The floor of a grill cart's cupboard also ties the cart's four legs together. Take the middle of its top surface as datum. The legs' inner faces stand 350 mm to each side, their centre lines 240 mm in front and behind, and their outer faces 260 mm; each leg offers M5 threads 16 and 42 mm below the surface and ends 70 mm below it. Two door pivots, 8 mm in diameter with 13 mm heads underneath, turn in the floor 337.5 mm to each side and 251 mm in front. M6 screws hold the rear panel's foot 250 mm to each side and 240 mm behind. The floor carries a 10 kg bag of charcoal and stands outdoors in rain. We need 20,000 a year.

This is a shallow tray turned upside down: a flat floor for the bag, with flanges that reach the legs' threads. I make it from 0.8 mm DC01 sheet, blanked and pierced in a die, folded and powder coated against rain.

The outside is 700 × 520 mm, so the side flanges lie against the legs and the front and back finish flush with them. All four flanges are 70 mm deep, down to the legs' ends. They stiffen the edges, and pointing down they leave no rim to trap ash or water. Two screws per leg, 26 mm apart, resist the leg's turning as a couple.

Flanges stop 2 mm short of each corner, so the folds don't tear. The pivot holes are 8.4 mm, which leaves play on the 8 mm pins after coating. The flat middle will dish a little under the bag.

The model, in FreeCAD:

```python
"""Base. Drawn upside down: the floor's top surface is on z = 0, the flanges rise toward +z, and the front is at -y."""

import FreeCAD as App
import Part
from FreeCAD import Vector

SIDES = (-1, 1)
THIN = 0.8
M5_HOLE = 5.5
M6_HOLE = 6.6
PIVOT_HOLE = 8.4
CASTOR_H = 68
INSERT_LIP = 4
HALF_W = 390
HALF_D = 260
FOOT = CASTOR_H + INSERT_LIP
LEG = 40
BAY_X = HALF_W - LEG
LEG_Y = HALF_D - LEG / 2
BASE_TOP = 142
BASE_SCREWS = (100, 126)
BACK_FOOT_X = 250
DOOR_W = 345
DOOR_X = 174
DOOR_PIVOT = 9
DOOR_PIN_X, DOOR_PIN_Y = DOOR_X + DOOR_W / 2 - DOOR_PIVOT, DOOR_PIVOT - HALF_D

X_AXIS = Vector(1, 0, 0)
Z_AXIS = Vector(0, 0, 1)


def relief(t):
    """How far a flange stops short of the outside of the next one."""
    return 2.5 * t


def block(width, length, height, r):
    """A block on z = 0 with its two bottom edges along y rounded."""
    box = Part.makeBox(width, length, height, Vector(-width / 2, -length / 2, 0))
    edges = [
        e for e in box.Edges
        if abs(e.CenterOfMass.z) < 1e-6 and abs(e.CenterOfMass.y) < 1e-6
    ]
    return box.makeFillet(r, edges)


def channel(width, length, height, t):
    """Folded sheet along y: a floor on z = 0 and a flange up each side."""
    inside = block(width - 2 * t, length, height - t, t).translated(Vector(0, 0, t))
    return block(width, length, height, 2 * t).cut(inside)


def pan(width, depth, height, t):
    """A floor on z = 0 with four flanges folded up."""
    sides = channel(width, depth - 2 * relief(t), height, t)
    ends = channel(depth, width - 2 * relief(t), height, t)
    return sides.fuse(ends.rotated(Vector(0, 0, 0), Z_AXIS, 90)).removeSplitter()


def holes(axis, points, d):
    start = axis * (-2 * HALF_W)
    return [Part.makeCylinder(d / 2, 4 * HALF_W, p + start, axis) for p in points]


def pairs(half, levels):
    return [(s * half, level) for s in SIDES for level in levels]


screws = [Vector(0, y, z) for y, z in pairs(LEG_Y, [BASE_TOP - z for z in BASE_SCREWS])]
pivots = [Vector(x, y, 0) for x, y in pairs(DOOR_PIN_X, [DOOR_PIN_Y])]
back_feet = [Vector(x, y, 0) for x, y in pairs(BACK_FOOT_X, [LEG_Y])]

base = pan(2 * BAY_X, 2 * HALF_D, BASE_TOP - FOOT, THIN).cut(
    holes(X_AXIS, screws, M5_HOLE)
    + holes(Z_AXIS, pivots, PIVOT_HOLE)
    + holes(Z_AXIS, back_feet, M6_HOLE)
)

result = base
Part.show(result)
```
